- Function: a side nozzle that blows oil vapour out of a jet housing into the pump's outlet, carrying gas with it.
- Datum: the pump's vertical axis; the nozzle points straight out from it.
- Housing: sheet shell, 132 mm inside and 134 mm outside, with a 30.1 mm hole. The nozzle is put in from outside and welded.
- Inside the housing, a 28 mm tube stands on the axis; vapour must pass freely round it.
- The housing, nozzle fitted, is lowered through a 150 mm bore. Keep 2 mm clear.
- Passage: about 3.8 cm² at the entry, growing evenly by half toward the outlet.
- Vapour up to 240 °C, under vacuum.
- Quantity: 300 a year.

The passage decides the inside: a straight cone from 22 mm at the entry to 27 mm at the outlet, over 34 mm. The area grows by (27/22)² = 1.5, and the wall leans only about 4°, so the vapour can follow it.

Turning from stainless 304 gives a true bore and an outside that fits the hole. The last 9 mm outside are a plain 30 mm land. The housing's curved wall needs that length: round the hole, its sheet lies anywhere from 64 to 67 mm from the axis, and the land spans 61 to 70 mm. Behind the land the outside tapers to 25 mm, which leads the nozzle in.

Its outlet corners reach a radius of √(70² + 15²) = 71.6 mm and pass the 75 mm bore with 3.4 mm to spare. The entry stays 22 mm away from the central tube. The wall is 1.5 mm at both ends.

CAD program (FreeCAD, mm):

```python
"""Ejector. Z is the nozzle's own axis and points outward; the origin is the centre of the outlet face, 70 mm from the pump's axis."""

import FreeCAD as App
import Part
from FreeCAD import Vector

EJECTOR_D = 30
EJECTOR_TAIL = 25
EJECTOR_L = 34
EJECTOR_LAND = 9
EJECTOR_WALL = 1.5

mouth, tail = EJECTOR_D / 2, EJECTOR_TAIL / 2
bottom = Vector(0, 0, -EJECTOR_L)

ejector = Part.makeCone(tail, mouth, EJECTOR_L - EJECTOR_LAND, bottom)
ejector = ejector.fuse(Part.makeCylinder(mouth, EJECTOR_LAND, Vector(0, 0, -EJECTOR_LAND)))
ejector = ejector.cut(Part.makeCone(tail - EJECTOR_WALL, mouth - EJECTOR_WALL, EJECTOR_L, bottom))

result = ejector.removeSplitter()
Part.show(result)
```
